Between the deck and the white body of a floor robot runs a dark, recessed line with a light in each corner. This part fills the line between two lights, at the front and at the rear.

- It stands on a flat ABS ledge, 24 mm wide, whose outer edge is an arc of R1250.
- The deck's edge lies 15 mm above the ledge.
- The lights begin 155 mm to each side of the middle. Their outer faces are set back 6 mm from the ledge's edge, and they are 14 mm deep.
- The faces should run on from light to light without a step or a visible screw.
- No load; dust and damp cloths.
- 600 a year, the same part at both ends.

Over 310 mm the arc bows by about 155²/(2 × 1,244) = 9.7 mm, so a straight bar can't follow it. I rout the band from 15 mm black ABS sheet, which gives the full height in one thickness. The colour goes right through, so scratches don't show white.

The outer face has a radius of 1,244, 6 in from the ledge's edge, and so continues the lights' faces. The band is 14 deep, like the lights, and stands wholly on the ledge with 4 to spare behind.

Each end stops 0.15 short of its light. That takes up small errors in the cut without showing as a gap.

Being ABS on ABS, it is held by solvent cement over its whole underside and needs no holes. The section is a plain rectangle and the band is symmetrical about its middle, so one cutter follows one outline and either face can be up.

The part in build123d (millimetres):

```python
"""End band, drawn in its place at the rear.

The origin is the middle of the robot's outline, 432 in from the ledge's edge; y points out to that edge.
z = 0 is at half the band's height, 7.5 above the ledge.
"""

import math
from build123d import *

HALF_W, HALF_L, BOW_R, CORNER_R = 300, 432, 1250, 80
SHELL_Z = 309
RIM_Z = 324
GLUE_GAP = 0.15
BAND_IN = 6
BAND_W = 14
LIGHT_X = 155
BAND_H = RIM_Z - SHELL_Z
SIDES = (1, -1)


def sin(a):
    return math.sin(math.radians(a))


def cos(a):
    return math.cos(math.radians(a))


BOW_ANGLE = math.degrees(math.asin((HALF_W - CORNER_R) / (BOW_R - CORNER_R)))
CORNER_Y = HALF_L - BOW_R + (BOW_R - CORNER_R) * cos(BOW_ANGLE)


def plan(inset=0):
    """The body's outline from above, drawn in by inset."""
    r = CORNER_R - inset
    x, y = HALF_W - CORNER_R + r * sin(BOW_ANGLE), CORNER_Y + r * cos(BOW_ANGLE)
    with BuildSketch(mode=Mode.PRIVATE) as sketch:
        with BuildLine():
            for s in SIDES:
                Line((s * (HALF_W - inset), -s * CORNER_Y), (s * (HALF_W - inset), s * CORNER_Y))
                RadiusArc((s * (HALF_W - inset), s * CORNER_Y), (s * x, s * y), -r)
                ThreePointArc((s * x, s * y), (0, s * (HALF_L - inset)), (-s * x, s * y))
                RadiusArc((-s * x, s * y), (-s * (HALF_W - inset), s * CORNER_Y), -r)
        make_face()
    return sketch.sketch


def outline(corners):
    """A face through corners (x, y) or (x, y, radius)."""
    turn = sum(a[0] * b[1] - a[1] * b[0] for a, b in zip(corners, corners[1:] + corners[:1]))
    with BuildSketch(mode=Mode.PRIVATE) as sketch:
        Polygon(*[c[:2] for c in corners[::1 if turn > 0 else -1]], align=None)
        for c in corners:
            if len(c) > 2:
                fillet(sketch.vertices().sort_by_distance((*c[:2], 0))[0], c[2])
    return sketch.sketch


def band(inset, width, x0, y0, x1, y1):
    """The part of a strip round the body that lies within a rectangle."""
    with BuildSketch(mode=Mode.PRIVATE) as strip:
        add(plan(inset))
        add(plan(inset + width), mode=Mode.SUBTRACT)
        add(outline([(x0, y0), (x1, y0), (x1, y1), (x0, y1)]), mode=Mode.INTERSECT)
    return strip.sketch


with BuildPart() as bar:
    extrude(band(BAND_IN, BAND_W, GLUE_GAP - LIGHT_X, 0, LIGHT_X - GLUE_GAP, 2 * HALF_L), amount=BAND_H / 2, both=True)

result = bar.part
```
